Every battery change on our drone tugs at its two main leads, and that pull must not reach their solder joints. Design the lower half of a clamp for them; the upper half will press down on it.

The leads are soft silicone-covered wire, 5 mm outside, and must not bend tighter than 15 mm radius. They rise through a grommet of 13 mm bore in a flat metal plate, 15 mm to one side of the clamp's middle, turn level and run on across the clamp to a circuit board.

Two M3 screws stand up from the plate, 24 mm apart, square to the leads. Measured from the line between them, the board's edge is 6 mm away on one side and the grommet's rim 4.5 mm on the other. The plate may get damp. Sixty a year.

The leads have to be held firmly without cutting their soft cover, in a gap 10.5 mm wide. A small PA12 block, printed from powder, needs no tool and adds no metal edge beside the battery leads.

It is 32 x 7.5 mm in plan, which leaves 2.25 mm to the board and 0.75 mm to the grommet. Its top is 12 mm above the plate. With the leads centred there, a 15 mm bend begins 3 mm below the plate's top face, inside the grommet. It must end where the grooves' chamfers end, 2.75 mm short of the clamp's middle, so the leads have to rise 2.75 mm beyond the grommet's middle. The bore just has room for that: side by side, the leads then reach 6.2 mm from its middle, and the bore 6.5 mm. Laid against that far side, the wire is not forced tighter.

Two half-round grooves, 9 mm apart, are cut to 4.5 mm diameter. Closed on a 5 mm lead they squeeze it by 0.5 mm, and that is the grip. Their mouths have 1 mm chamfers, so a tug does not drag the cover over a sharp edge. The two screws pass through 3.4 mm holes outside the grooves.

The part in CadQuery (millimetres):

```python
"""Lead saddle. Its top, where the upper half meets it, is at z = 0 and the plate at z = -12; the leads run along y."""

import cadquery as cq

M3_CLEAR = 3.4
MAIN_WIRE_D = 5
GRIP = (32, 7.5)
GRIP_Y = -40
GRIP_H = 12
GRIP_PITCH = 9
GRIP_SQUEEZE = 0.5
GRIP_SCREWS = [(i * 12, GRIP_Y) for i in (-1, 1)]
height = GRIP_H

leads = (
    cq.Workplane("XZ")
    .pushPoints([(-GRIP_PITCH / 2, 0), (GRIP_PITCH / 2, 0)])
    .circle((MAIN_WIRE_D - GRIP_SQUEEZE) / 2)
    .extrude(GRIP[1], both=True)
)

result = (
    cq.Workplane("XY")
    .rect(*GRIP)
    .extrude(-height)
    .edges("|Z")
    .fillet(2)
    .faces(">Z")
    .workplane(origin=(0, 0, 0))
    .pushPoints([(x, 0) for x, y in GRIP_SCREWS])
    .hole(M3_CLEAR)
    .cut(leads)
    .edges("(<Y or >Y) and %CIRCLE")
    .chamfer(1)
)
```
